In a tool changer's gearbox this shaft turns at 45 rpm and carries two cams with 32 mm bores, whose stacked hubs fill 45 to 134 mm from the cover's outer face; the face cam takes the first 27 mm of that and up to 100 N m, the drive comes in through a worm wheel screwed to the other cam, and one 10 x 8 x 80 parallel key, from 46 to 126 mm, ties both to the shaft. From the same datum, 30206 taper bearing cones (bore 30) sit at 11.25 to 27.25 and 134 to 150 mm, large ends inward, and must clamp the hub stack between them; a lip seal for a 20 mm shaft sits at 0.5 to 7.5 mm, and the front end takes a signal wheel with an M6 screw and a 3 mm pin 6.5 mm off centre, a quarter turn anticlockwise from the key as seen from that end. The shaft runs in splashed oil, sees 5.4 kN thrust either way, and 300 are needed a year.

The bearings must clamp the cams, so the shaft needs one fixed stop and one free end. A 36 mm collar from 27.25 to 45 mm is the stop, for the front cone on one side and the face cam on the other. The 32 mm seat ends at 133.5 mm, 0.5 mm short of the hub stack, so the rear cone presses on the cam and not on the shaft.

It is turned from C45 bar and its seats are ground: 30.02 mm for a press fit in the cones, 31.99 mm so that the cams slide on. The keyway is 5 mm deep, which leaves 3 mm of key in the hubs. The face cam's 100 N m is 6.25 kN at 16 mm radius; over 21 mm of straight key that is 99 MPa, acceptable for a C45 key. The front end has the M6 thread and a 3 mm hole, 6 mm deep, for the timing pin.

The model, in build123d:

```python
"""Camshaft. z = 0 is its front end, 1 mm inside the cover's outer face, and z runs to the rear; with the cams at home, -y is up."""

from build123d import *

def long(steps):
    """Turned pieces are lists of steps (diameter, length), from z = 0 up."""
    return sum(length for _, length in steps)


PITCH = {5: 0.8, 6: 1, 8: 1.25, 10: 1.5, 12: 1.75}
TAP_DEEP, DRILL_PAST = {5: 12, 6: 12, 8: 16, 10: 20, 12: 24}, 2  # the drill goes so many pitches deeper
EDGE = 0.5
CAM_KEY = (10, 8, 80, 5, 3.3)
CAMSHAFT_Y = 1
CAM_KEY_AT = 86
TIMING_AT, TIMING_HOLE = (0, -6.5), (3, 6)  # for the signal wheel's pin; at home it is uppermost
CAMSHAFT = [(20, 9.5), (30.02, 16.75), (36, 17.75), (31.99, 88.5), (30.02, 16.5)]
CAM_BORE = 32
DOWN = (Align.CENTER, Align.CENTER, Align.MAX)


def outline(steps, bore=False, edge=EDGE):
    """Corners (r, z) of a stepped shaft or bore, its outside edges chamfered."""
    side, z, corners = -1 if bore else 1, 0, []
    for k, (d, length) in enumerate(steps):
        before, after = [n not in range(len(steps)) or side * (d - steps[n][0]) > 2.4 * edge for n in (k - 1, k + 1)]
        corners += [(d / 2 - side * edge, z), (d / 2, z + edge)] if before else [(d / 2, z)]
        z += length
        corners += [(d / 2, z - edge), (d / 2 - side * edge, z)] if after else [(d / 2, z)]
    return corners


def turned(steps, bore=None, edge=EDGE):
    inside = outline(bore, bore=True) if bore else [(0, 0), (0, long(steps))]
    with BuildSketch() as half:
        Polygon(*outline(steps, edge=edge), *inside[::-1], align=None)
    revolve(Plane.XZ * half.face(), Axis.Z)


def face_at(z, way=1):
    """A face square to the axis that looks up or down; x keeps its direction."""
    return Plane((0, 0, z), (1, 0, 0), (0, 0, way))


def bored(d, depth):
    Cylinder(d / 2, depth, align=DOWN, mode=Mode.SUBTRACT)


def tapped(d, depth=None):
    depth = depth or TAP_DEEP[d]
    bored(d, depth)
    bored(d - PITCH[d], depth + DRILL_PAST * PITCH[d])


def key_floor(shaft, key, z):
    return Plane((shaft / 2 - key[3], 0, z), (0, 0, 1), (1, 0, 0))


def shaft_keyway(shaft, key, z):
    with BuildSketch(key_floor(shaft, key, z)) as slot:
        SlotOverall(key[2], key[0])
    extrude(slot.sketch, key[1], mode=Mode.SUBTRACT)


with BuildPart() as shaft:
    turned(CAMSHAFT)
    shaft_keyway(CAM_BORE, CAM_KEY, CAM_KEY_AT - CAMSHAFT_Y)
    with Locations(face_at(0, -1)):  # takes the machine's signal wheel
        tapped(6)
    with Locations(Pos(TIMING_AT) * face_at(0, -1).location):
        bored(*TIMING_HOLE)

result = shaft.part
```
